This part ties the live assembly of a meter socket to the box. Positions are from the meter's centre, heights from the back sheet's inner face. The back offers M5 threads at (±53.5, ±26), an M6 thread at the centre and 3 mm pips at (±74, ±26) and (0, ±18.5). Two insulators stand 19.5 high at 36.5 left and right, each with M5 screws at ±14 and 7 mm dowels at ±23 vertically. A neutral terminal, 37 wide and 67 long, its long lower edges rounded 2 mm, sits low on the centre screw. Wire supports, 4 mm thick, hook in at (±28, ±7) and stand on the part 60 to 78 out. An earth terminal 15 wide is screwed on 94 to the right through a 6.6 mm hole, reaches 21 below its screw and must not turn. Clamping puts 28 N m on an insulator. Dry to damp air; 20,000 a year.

Two heights are asked for, insulators at 19.5 mm and neutral terminal low between them, and one folded strip gives both: a hat on each side of a valley. The valley is 38 wide, so the 37 mm terminal has 0.5 on each side and cannot turn.

It is 1.5 mm DC01 steel from a progressive die, zinc plated so that it conducts to earth. Holes of 7.1 mm take the dowels. They are 46 apart, so 28 N m puts 610 N on each, or 610 / (7 x 1.5) = 58 MPa on the hole's edge. Drawn collars give the insulators' M5 screws 3 mm of thread.

Slots, 8.4 x 4.4, let the supports' bent hooks in. On the right, a 27 mm wing carries a tapped collar for the earth terminal and two raised pegs, which leave the terminal 0.1 on each side.

CAD program (CadQuery, mm):

```python
"""Bracket."""

import cadquery as cq

T, R = 1.5, 1.5  # sheet, inner bend radius
RO = T + R
MOUNT_X, MOUNT_Y = 53.5, 26  # bracket screws
PIPS = [(x, y) for x in (-74, 74) for y in (-MOUNT_Y, MOUNT_Y)] + [(0, -18.5), (0, 18.5)]
PIP_D = 3
JAW_X = 73 / 2
BRACKET_W, BRACKET_L, BRACKET_WING, VALLEY, HAT_X, HAT_Z = 164, 90, 27, 38, 47, 21
BLOCK_SCREW_Y = 14
DOWEL_D = 7
DOWEL_Y = 23
WIRE_D = 4
WIRE_R = 6
WIRE_Y = 7
HOOK_X = 28
HOOK_SLOT = (WIRE_R + 2.4, WIRE_D + 0.4)
EARTH_X = 94
EARTH_W = 15
EARTH_SET_X = 14
EARTH_PEG = 4
EARTH_PEG_H = 0.9
EARTH_PEGS = [(EARTH_X + s * (EARTH_W + EARTH_PEG + 0.2) / 2, -EARTH_SET_X - 3) for s in (1, -1)]  # they keep the lug from turning
CLEAR = {4: 4.5, 5: 5.5, 6: 6.6}
HAT_WALL = HAT_Z - T - 2 * RO
HAT_TOP = HAT_X - VALLEY / 2 - 2 * RO

# right half of the bent strip: out along the underside, back along the top
half = (
    cq.Workplane("XZ")
    .moveTo(0, 0)
    .lineTo(VALLEY / 2 - R, 0)
    .tangentArcPoint((RO, RO))
    .line(0, HAT_WALL)
    .tangentArcPoint((R, R))
    .line(HAT_TOP, 0)
    .tangentArcPoint((R, -R))
    .line(0, -HAT_WALL)
    .tangentArcPoint((RO, -RO))
    .lineTo(BRACKET_W / 2, 0)
    .line(0, T)
    .lineTo(HAT_X + R, T)
    .tangentArcPoint((-R, R))
    .line(0, HAT_WALL)
    .tangentArcPoint((-RO, RO))
    .line(-HAT_TOP, 0)
    .tangentArcPoint((-RO, -RO))
    .line(0, -HAT_WALL)
    .tangentArcPoint((-R, -R))
    .lineTo(0, T)
    .close()
    .extrude(BRACKET_L / 2, both=True)
)
bracket = half.mirror("YZ", union=True)

# wing for the earth lug
wing = cq.Workplane("XY", origin=(BRACKET_W / 2, 0, 0)).box(
    BRACKET_WING, BRACKET_L, T, centered=(False, True, False)
)
earth_boss = cq.Workplane("XY").pushPoints([(EARTH_X, 0)]).circle((5 + T) / 2).extrude(2 * T)
earth_hole = cq.Workplane("XY").pushPoints([(EARTH_X, 0)]).circle(5 / 2).extrude(2 * T)
pegs = cq.Workplane("XY").pushPoints(EARTH_PEGS).circle(EARTH_PEG / 2).extrude(T + EARTH_PEG_H)
peg_dents = cq.Workplane("XY").pushPoints(EARTH_PEGS).circle(EARTH_PEG / 2).extrude(EARTH_PEG_H)
bracket = bracket.union(wing).union(earth_boss).cut(earth_hole).union(pegs).cut(peg_dents)

block_bosses = (
    cq.Workplane("XY", origin=(0, 0, HAT_Z - T))
    .rarray(2 * JAW_X, 2 * BLOCK_SCREW_Y, 2, 2)
    .circle((5 + T) / 2)
    .extrude(-2 * T)
)
holes = (
    cq.Workplane("XY")
    .circle(CLEAR[6] / 2)
    .rarray(2 * MOUNT_X, 2 * MOUNT_Y, 2, 2)
    .circle(CLEAR[5] / 2)
    .pushPoints(PIPS)
    .circle(PIP_D / 2 + 0.3)
    .rarray(2 * JAW_X, 2 * BLOCK_SCREW_Y, 2, 2)
    .circle(5 / 2)
    .rarray(2 * JAW_X, 2 * DOWEL_Y, 2, 2)
    .circle(DOWEL_D / 2 + 0.05)
    .rarray(2 * HOOK_X + WIRE_D, 2 * WIRE_Y, 2, 2)
    .slot2D(*HOOK_SLOT)
    .extrude(HAT_Z)
)

result = bracket.union(block_bosses).cut(holes)
```
